The spray tank on our drone needs a threaded neck for its screw cap. The tank is rotomoulded HDPE with a 3 mm wall and an 80 mm hole cut in a flat face; that face is the datum.

The cap has an 88 x 3 mm internal thread and is 97 mm across outside. When tight, its lower edge is 7.7 mm above the face, and its thread starts there and runs up 12 mm. Its flat gasket, 75 to 88.8 mm across, seals on the neck's upper end at 23 mm. Crews pour from cans, so the mouth must be at least 65 mm.

It sees pesticide, knocks from cans and hand tightening of about 3 N m. It must never leak or come loose from the tank. We need 200 a year.

The joint to the tank settles the material: HDPE welds to HDPE, with no seal to age and no screws to loosen. At 200 a year a mould is not worth having, so the neck is turned.

A flange, 92 x 2 mm, is spin-welded to the tank's face. Below it a 79.6 mm spigot, 3 mm long, centres the neck in the hole while it spins and ends flush with the inside of the wall.

The mouth is 75 mm, well above the 65 asked, and leaves an end face 4.5 mm wide for the gasket. The wall is 6.5 mm thick over the thread's crests, stiff enough for cans to knock against.

The thread runs from 8 mm up to the top at 23 mm, so the cap engages nearly four turns. Below it the neck is relieved to 84 mm, which lets the threading tool run out clear of the flange.

The part in OpenSCAD (millimetres):

```openscad
// Filler neck.

$fn = 180;

TANK_WALL = 3;
NECK_D = 88;
NECK_H = 23;
MOUTH_D = 75;
NECK_HOLE = 80;
// spin-welded on
NECK_FLANGE_D = 92;
NECK_FLANGE_T = 2;
NECK_RELIEF_D = 84;
NECK_RELIEF = 6;

// The neck's outline as (radius, z) points, from the top down.
function neck_outside() =
    let (r = NECK_D / 2, relief = NECK_RELIEF_D / 2, lead = (NECK_D - NECK_RELIEF_D) / 2)
    [
        [r - lead, NECK_H],
        [r, NECK_H - lead],
        [r, NECK_FLANGE_T + NECK_RELIEF],
        [relief, NECK_FLANGE_T + NECK_RELIEF],
        [relief, NECK_FLANGE_T],
        [NECK_FLANGE_D / 2, NECK_FLANGE_T],
        [NECK_FLANGE_D / 2, 0],
        [NECK_HOLE / 2 - 0.2, 0],
        [NECK_HOLE / 2 - 0.2, -TANK_WALL]
    ];

module neck() {
    rotate_extrude()
        polygon(concat(neck_outside(), [[MOUTH_D / 2, -TANK_WALL], [MOUTH_D / 2, NECK_H]]));
}

neck();
```
